- One half of a turning beam that carries a work table at its end. All distances run out from the axis of rotation.
- Inner end: lies on a flat hub of 226 mm radius, which has four M10 threads at 168 and 208 mm, 56 mm apart across. The heads of their screws bear on a loose steel plate inside the beam, 72 mm long, 88 mm wide and 10 mm thick. Keep outside 145 mm, where a slip ring sits. A sheet drum round the hub leaves a notch 103 mm wide.
- Outer end: a box slides over it from 805 mm on. The box is 104 mm wide inside with 82 mm of height, and its floor has four M6 holes at 825.5 and 869.5 mm, 56 mm apart. Their screws go up into a loose steel nut plate inside the beam, 66 mm long, 78 mm wide and 8 mm thick.
- A sheet lid above the hub needs two M5 threads at 188 mm, 12 mm either side of the middle.
- A motor cable runs along it, protected from spray.
- Load: 350 N at 980 mm, including the table. Sag there under 1 mm.
- 600 a year.

A closed section protects the cable and is stiff for its weight, so I use extruded aluminium tube, sawn to length and drilled in a jig. At 100 x 80 x 5 mm it leaves 2 mm of play in the box.

It runs from 150 to 890 mm. From the outer hub bolts the load has a lever of 772 mm. With I = 1.69 million mm⁴, 350 N sags 0.45 mm. The moment is 270 N m, and the section weakened by the bolt holes sees about 9 MPa. Stiffness matters more here than strength.

The hub bolts go through 11 mm holes in the lower wall. Above each is an 18 mm hole, so that a 16 mm screw head and its key can go in from the top. The lid's M5 threads are cut straight into the 5 mm wall, because they carry only sheet.

The model, in build123d:

```python
"""Beam."""

import math
from collections import namedtuple
from build123d import *

STOCK = 3
PITCH = {3: 0.5, 4: 0.7, 5: 0.8, 6: 1, 8: 1.25, 10: 1.5, 12: 1.75, 16: 2, 20: 1.5, 32: 1.5}
CLEAR = {3: 3.4, 4: 4.5, 5: 5.5, 6: 6.6, 8: 9, 10: 11, 12: 13.5, 16: 18}
CENTRE = ((0, 0),)
BEAM_W, BEAM_H, BEAM_WALL, BEAM_FROM, BEAM_TO = 100, 80, 5, 150, 890
BEAM_ROOT = 188
BOX_FROM = 805
WAYS = {"+X": (1, 0, 0), "-X": (-1, 0, 0), "+Y": (0, 1, 0), "-Y": (0, -1, 0), "+Z": (0, 0, 1), "-Z": (0, 0, -1)}
CUT = Mode.SUBTRACT


def facing(way, x=0, y=0, z=0):
    """The plane through a point that looks along an axis."""
    return Plane((x, y, z), x_dir=WAYS["+Y" if "X" in way else "+X"], z_dir=WAYS[way])


def polar(r, degrees):
    return r * math.cos(math.radians(degrees)), r * math.sin(math.radians(degrees))


def corners(w, h, x=0, y=0):
    return [(x + i * w / 2, y + j * h / 2) for i, j in ((1, -1), (1, 1), (-1, 1), (-1, -1))]


def oblong(w, h, r, x=0, y=0):
    return [(u, v, r) for u, v in corners(w - 2 * r, h - 2 * r, x, y)]


def wraps(circles, grow=0):
    """Where a belt laid anticlockwise round circles (u, v, r) lies on each: three points and the angle. A negative r is a hollow."""
    circles = [(Vector(u, v), r + grow) for u, v, r in circles]
    normals = [math.degrees(math.atan2((b - a).Y, (b - a).X) - math.acos((ra - rb) / (b - a).length)) for (a, ra), (b, rb) in zip(circles, circles[1:] + circles[:1])]
    arcs = []
    for k, (c, r) in enumerate(circles):
        come, go = normals[k - 1], normals[k]
        wrap = (go - come) % 360 if r > 0 else -((come - go) % 360)
        arcs.append(([c + Vector(polar(r, come + wrap * f)) for f in (0, 0.5, 1)], wrap))
    return arcs


def outline(circles, grow=0):
    """The closed line of arcs and tangents round those circles."""
    arcs = [points for points, _ in wraps(circles, grow)]
    return Wire([edge for arc, after in zip(arcs, arcs[1:] + arcs[:1]) for edge in (Edge.make_three_point_arc(*arc), Edge.make_line(arc[2], after[0]))])


def prism(plane, circles, height, grow=0):
    return Solid.extrude(plane * Face(outline(circles, grow)), plane.z_dir * height)


def polygon(points):
    """A face through (u, v) corners; a third number rounds that corner."""
    face = Face(Wire.make_polygon([p[:2] for p in points]))
    for u, v, r in (p for p in points if len(p) == 3):
        face = face.fillet_2d(r, [face.vertices().sort_by_distance((u, v, 0))[0]])
    return face


def turned(profile, plane=Plane.XY):
    """A (radius, height) profile revolved about the plane's normal."""
    return plane * Solid.revolve(Plane.XZ * polygon(profile), 360, Axis.Z)


def spot_on(plane, at):
    return Plane(plane.from_local_coords((*at, 0)), x_dir=plane.x_dir, z_dir=plane.z_dir)


Flat = namedtuple("Flat", "name face w h rise walled", defaults=(STOCK + 3, False))
Seat = namedtuple("Seat", "name face d depth cored lead spots", defaults=(0, 0, CENTRE))
Drill = namedtuple("Drill", "name face spots d depth")
Spotface = namedtuple("Spotface", "name face spots d rise")
Ream = namedtuple("Ream", "name face spots d depth")
Tap = namedtuple("Tap", "name face spots d depth spare", defaults=(3,))  # spare: pitches of plain hole under the thread
CUTTER_R, POINT = 10, math.tan(math.radians(20))


def drill_depth(cut):
    """How deep the full diameter of the first drill goes."""
    return cut.depth + (cut.spare * PITCH[cut.d] if isinstance(cut, Tap) else 1.5 if isinstance(cut, Ream) else 0)


def drill_size(cut):
    if isinstance(cut, Tap):
        return {8: 6.8, 12: 10.2}.get(cut.d, cut.d - PITCH[cut.d])
    return cut.d - 0.2 * isinstance(cut, Ream)


def chips(cut):
    """What a machined feature takes away."""
    if isinstance(cut, Flat):
        return [prism(cut.face, oblong(cut.w, cut.h, CUTTER_R), cut.rise)]
    r = cut.d / 2
    if isinstance(cut, Seat):
        mouth = [(r + cut.lead, 0), (r, -cut.lead)] if cut.lead else [(r, 0)]
        profile = [(0, 0), *mouth, (r, -cut.depth), (0, -cut.depth)]
    elif isinstance(cut, Spotface):
        profile = [(0, cut.rise), (r, cut.rise), (r, 0), (0, 0)]
    else:
        core, deep = drill_size(cut) / 2, drill_depth(cut)
        step = [] if isinstance(cut, Drill) else [(r, -cut.depth), (core, -cut.depth)]
        profile = [(0, 0), (r, 0), *step, (core, -deep), (0, -deep - core * POINT)]
    return [turned(profile, spot_on(cut.face, at)) for at in cut.spots]


def machine(cuts):
    """Takes the features off the part that is being built."""
    add([solid for cut in cuts for solid in chips(cut)], mode=CUT)


BEAM_BOLTS, LID_SCREWS, BOX_SCREWS = corners(40, 56, BEAM_ROOT), [(BEAM_ROOT, 12), (-BEAM_ROOT, 12)], corners(44, 56, (BOX_FROM + BEAM_TO) / 2)
BEAM_CORNER = 3
BEAM_JIG = [
    Drill("access holes", facing("+Z", z=BEAM_H / 2), BEAM_BOLTS, 18, BEAM_WALL + 1),
    Tap("lid thread", facing("+Z", z=BEAM_H / 2), [(BEAM_ROOT, side * LID_SCREWS[0][1]) for side in (1, -1)], 5, BEAM_WALL + 2),
    Drill("hub bolts", facing("-Z", z=-BEAM_H / 2), BEAM_BOLTS, CLEAR[10], BEAM_WALL + 1),
    Drill("box screws", facing("-Z", z=-BEAM_H / 2), BOX_SCREWS, CLEAR[6], BEAM_WALL + 1),
]
w = BEAM_W
h = BEAM_H
wall = BEAM_WALL
r = BEAM_CORNER
start = BEAM_FROM
end = BEAM_TO
cuts = BEAM_JIG

with BuildPart() as part:
    with BuildSketch(facing("+X", start)):
        RectangleRounded(w, h, r)
        if r > wall:
            RectangleRounded(w - 2 * wall, h - 2 * wall, r - wall, mode=CUT)
        else:
            Rectangle(w - 2 * wall, h - 2 * wall, mode=CUT)
    extrude(amount=end - start)
    if cuts:
        machine(cuts)

result = part.part
```
